This is the lower section of a robot's telescoping camera mast. Measured up from the mast's hinge, a split foot with a 32 mm bore grips it from -20 to +20 mm. A second tube of 28 mm outside diameter slides in from above, reaches down to +38 mm and should overlap by at least 55 mm. An 18 mm long clamp collar with a 32 mm bore, at the top end, must be able to squeeze this section on to the inner tube. A knock on the mast brings up to 33 N m at the hinge before that slips. Forty are wanted a year, for outdoor use.

Both neighbours ask for round tube, so this starts as sawn stock: 6061, 32 mm outside with a 2 mm wall. The inner tube would bind in its 28 mm bore, so that is bored out to 28.2 mm, right through. This leaves a 1.9 mm wall and lets the inner tube slide with 0.2 mm of play.

I cut it to 118 mm. It then fills the foot's 40 mm and ends 98 mm above the hinge, which gives 60 mm of overlap.

A closed tube would hardly shrink under the collar. One wall is therefore slotted from the top, 3.2 mm wide and 23.6 mm deep. That is 5.6 mm deeper than the collar is long, so the wall can close along the collar's full length. The slot's end is round, against cracks.

At the hinge the section is whole: 33,000 N mm / 1,277 mm³ = 26 MPa, a small part of what 6061-T6 bears.

The model, in CadQuery:

```python
"""Lower mast tube. It lies along y, which points up the mast; y = 0 is its lower end, 20 mm below the hinge."""

import cadquery as cq

MAST_TUBE = (32, 1.9)
MAST_FOOT_Z = (-20, 20)
MAST_COLLAR_Z = (80, 98)


def tube(size, length):
    return cq.Workplane("XZ").circle(size[0] / 2).circle(size[0] / 2 - size[1]).extrude(-length)


def make_lower_mast_tube():
    length = MAST_COLLAR_Z[1] - MAST_FOOT_Z[0]
    slot = (
        cq.Workplane("YZ")
        .center(length - 10, 0)
        .slot2D(24 + 2 * 1.6, 2 * 1.6)
        .extrude(-20)
    )
    return tube(MAST_TUBE, length).cut(slot)


result = make_lower_mast_tube()
```
